- Carries the two folding blades of a drone's rotor on top of its motor. Zero is the motor's flat top, on its axis.
- Motor: four M3 threads at (±8, ±13) mm. A shaft head 13.96 mm across stands 2 mm proud in the middle.
- Blades pivot at (±27, 0) on bushes of 10.03 mm bore. Each root is 10 mm thick, with a rounded end of 15 mm radius and flat sides 15.4 mm from its pivot.
- Under each root lies a spring, 0.7 mm high as fitted; over it a 1 mm washer.
- A 2.5 mm plate with two 7 mm holes, 54 mm apart, closes the top. It must share the blades' pull, and is held by M4 screws.
- Each blade swings 90° either way and must stop there.
- At 6,200 rpm each blade pulls outward with 2 kN.
- Wet with pesticide; 12,000 a year.

Pull on the two posts settles this part. Taken as a free cantilever, a post sees 2,000 N x 5.7 mm = 11.4 N m on 96 mm³, or about 119 MPa. The top plate lowers that. I mill the holder with its posts in one piece from 7075-T6, so there is no joint at the posts' feet.

The posts are 9.96 mm for the bushes. They step to 6.94 mm at the top, so the plate fits round them and takes its share. Each is tapped M4 from above.

The shoulder is at 17.7 mm: a 6 mm floor, then spring, root and washer. Between the posts a block ends 15.45 mm from each pivot. The rounded root turns past it, and the flat side meets it at 90°, so the block is the stop for both blades.

Underneath, a 14 mm recess centres on the shaft's head. It is 2.5 mm deep, so the foot bears on the motor and not on the head.

The part in build123d (millimetres):

```python
"""Blade holder. The block between the posts stops each blade when it is folded. The posts' steps fit the keeper, which takes part of the blades' pull."""

import math
from build123d import *

M3_CLEAR = 3.4
SHAFT_HEAD_D = 14
SHAFT_HEAD_H = 2
HOLDER_W, HOLDER_EAR, HOLDER_FLOOR, HOLDER_WAIST, BLADE_PIVOT = 24, 4, 6, 12, 27
PIVOT_POST = 10
POST_STEP = 7
POST_TAP = (13, 16)
HOLDER_SCREWS = [(x, y) for x in (8, -8) for y in (13, -13)]
WAVE_GAP = 0.7
NYLON_T = 1
KEEPER_T = 2.5
KEEPER_WINDOWS = (7, 12.5)
ROOT_T = 10
ROOT_FLAT = 15.4
BLADE_PIVOTS, HOLDER_BLOCK = [(BLADE_PIVOT, 0), (-BLADE_PIVOT, 0)], BLADE_PIVOT - ROOT_FLAT - 0.05
HOLDER_TOP, HOLDER_RECESS = HOLDER_FLOOR + WAVE_GAP + ROOT_T + NYLON_T, SHAFT_HEAD_H + 0.5
ADD = Mode.ADD
CUT = Mode.SUBTRACT


def slope(angle):
    return math.tan(math.radians(angle))


def box_of(x0, x1, y0, y1):
    return [(x0, y0), (x1, y0), (x1, y1), (x0, y1)]


def inset(points, by):
    """The polygon with each side moved inward."""
    area = sum(a[0] * b[1] - a[1] * b[0] for a, b in zip(points, points[1:] + points[:1]))
    result = []
    for a, b, c in zip(points[-1:] + points[:-1], points, points[1:] + points[:1]):
        m, n = (Vector(p[1] - q[1], q[0] - p[0]).normalized() * math.copysign(1, area) for p, q in ((a, b), (b, c)))
        shift = (m + n) * (by / (1 + m.dot(n)))
        result.append((b[0] + shift.X, b[1] + shift.Y))
    return result


def outline(points, z=0, corner=0, on=Plane.XY):
    with BuildSketch(on.offset(z)) as sketch:
        with BuildLine():
            Polyline(*points, close=True)
        make_face()
        if corner:
            fillet(sketch.vertices(), corner)
    return sketch.sketch


def faceted(rows, on=Plane.XY, mode=ADD):
    """Lofts flat facets through polygons with parallel sides; each row is (points, height)."""
    rings = [[on.from_local_coords((*p, z)) for p in points] for points, z in rows]
    sides = [(a[k - 1], a[k], b[k], b[k - 1]) for a, b in zip(rings, rings[1:]) for k in range(len(a))]
    add(Solid(Shell([Face(Wire.make_polygon(corners)) for corners in (rings[0], *sides, rings[-1])])), mode=mode)


def prism(points, z0, z1, draft=0, corner=0, on=Plane.XY, mode=ADD):
    """Extrudes a polygon from z0 to z1; it narrows toward z1 by the draft."""
    lean = abs(z1 - z0) * slope(draft)
    if draft and corner:
        loft([outline(points, z0, corner, on), outline(inset(points, lean), z1, max(corner - lean, 0.3), on)], ruled=True, mode=mode)
    elif draft:
        faceted([(points, z0), (inset(points, lean), z1)], on, mode)
    else:
        extrude(outline(points, z0, corner, on), z1 - z0, dir=on.z_dir, mode=mode)


def spun(profile, at=((0, 0),), on=Plane.XY, mode=ADD):
    """Revolves a profile of (radius, height) about the plane's normal, at each place."""
    solid = Solid.revolve(outline(profile, on=Plane.XZ).face(), 360, Axis.Z)
    add([solid.moved(on.location * Pos(*place)) for place in at], mode=mode)


def peg(d, z0, z1, at=((0, 0),), draft=0, on=Plane.XY, mode=ADD):
    """A round boss, or a hole, of diameter d at z0."""
    spun([(0, z0), (d / 2, z0), (d / 2 - abs(z1 - z0) * slope(draft), z1), (0, z1)], at, on, mode)


def blind_tap(d, drill, z0, thread, depth, at=((0, 0),), on=Plane.XY):
    """A tapped hole from z0, with its deeper drilling and the drill's point; the lengths are signed."""
    point = math.copysign(drill / 2 * slope(20), depth)
    spun([(0, z0), (d / 2, z0), (d / 2, z0 + thread), (drill / 2, z0 + thread), (drill / 2, z0 + depth), (0, z0 + depth + point)], at, on, CUT)


def bar_plan(waist=HOLDER_WAIST):
    """The holder's bar and its keeper: round at the pivots, waisted between them."""
    with BuildSketch() as plan:
        with Locations(*BLADE_PIVOTS):
            Circle(HOLDER_W / 2)
        Rectangle(2 * BLADE_PIVOT, waist)
        fillet([v for v in plan.vertices() if abs(abs(v.Y) - waist / 2) < 0.01], 4)
    return plan.sketch


def foot_plan():
    with BuildSketch() as plan:
        SlotCenterToCenter(2 * BLADE_PIVOT, HOLDER_W)
        RectangleRounded(2 * HOLDER_SCREWS[0][0] + 9, 2 * HOLDER_SCREWS[0][1] + 11, 3)
        fillet([v for v in plan.vertices() if abs(abs(v.Y) - HOLDER_W / 2) < 0.01 and abs(v.X) < BLADE_PIVOT - 1], 3.5)
    return plan.sketch


def post_sizes():
    """A post's radius, that of its step, and its top, which stays under the keeper's face."""
    return PIVOT_POST / 2 - 0.02, POST_STEP / 2 - 0.03, HOLDER_TOP + KEEPER_T - 0.2


post, step, top = post_sizes()
with BuildPart() as holder:
    extrude(foot_plan(), HOLDER_EAR)
    extrude(bar_plan(), HOLDER_FLOOR)
    prism(box_of(-HOLDER_BLOCK, HOLDER_BLOCK, -HOLDER_WAIST / 2, HOLDER_WAIST / 2), HOLDER_FLOOR, HOLDER_TOP)
    spun([(0, HOLDER_FLOOR), (post, HOLDER_FLOOR), (post, HOLDER_TOP - 0.3), (post - 0.3, HOLDER_TOP), (step, HOLDER_TOP), (step, top - 0.3), (step - 0.3, top), (0, top)], BLADE_PIVOTS)
    blind_tap(4, 3.3, top, -POST_TAP[0], -POST_TAP[1], BLADE_PIVOTS)
    peg(M3_CLEAR, 0, HOLDER_EAR, HOLDER_SCREWS, mode=CUT)
    peg(SHAFT_HEAD_D, 0, HOLDER_RECESS, mode=CUT)
    peg(KEEPER_WINDOWS[0], 0, HOLDER_TOP, mode=CUT)

result = holder.part
```
